The battery hatch of a dusty-site vehicle is a plate 500 mm wide and 8 mm thick, with its top corners rounded to 6 mm. Its top edge stops 2 mm under an overhanging deck that ends flush with the hatch's outer face. Behind the hatch, on the hull's front, lies a flat gasket, 3 mm thick when free and 2 when squeezed; it is open at the top, and its two sides, each 35 mm wide, reach up to the deck. Close the gap between the top edge and the deck; the hatch comes off forward for battery changes. Two vehicles are built a year.

The gap is even and straight, so a plain strip of closed-cell foam does the job. I use 3 mm sheet squeezed to 2, a third of its thickness, which seals without pushing the hatch down.

The strip is 7 mm wide. It begins where the free gasket behind the hatch ends, 3 mm from the hull, and runs to the hatch's outer face at 10 mm, so the two foams meet at the corner without lying on each other. Its length is 488 mm: the hatch's 500 less the two 6 mm corner roundings, where there is no straight edge to press on it. A blade cuts it from sheet. It is bonded under the deck, where it stays when the hatch is taken away.

The part in CadQuery (millimetres):

```python
"""Hatch strip. It seals the hatch's top edge to the deck

The deck's underside is z = 0, and z points down; y runs forward from the hull's front.
"""

import cadquery as cq

GASKET_T, GASKET_GAP = 3, 2  # closed-cell foam, free and squeezed

HATCH_T = 8
HATCH_Y = 215
HATCH_EDGE = HATCH_Y + 35

strip = (
    cq.Workplane("XY", origin=(0, GASKET_T, 0))
    .box(2 * (HATCH_EDGE - 6), HATCH_T + GASKET_GAP - GASKET_T, GASKET_T, centered=(True, False, False))
)

result = strip
```
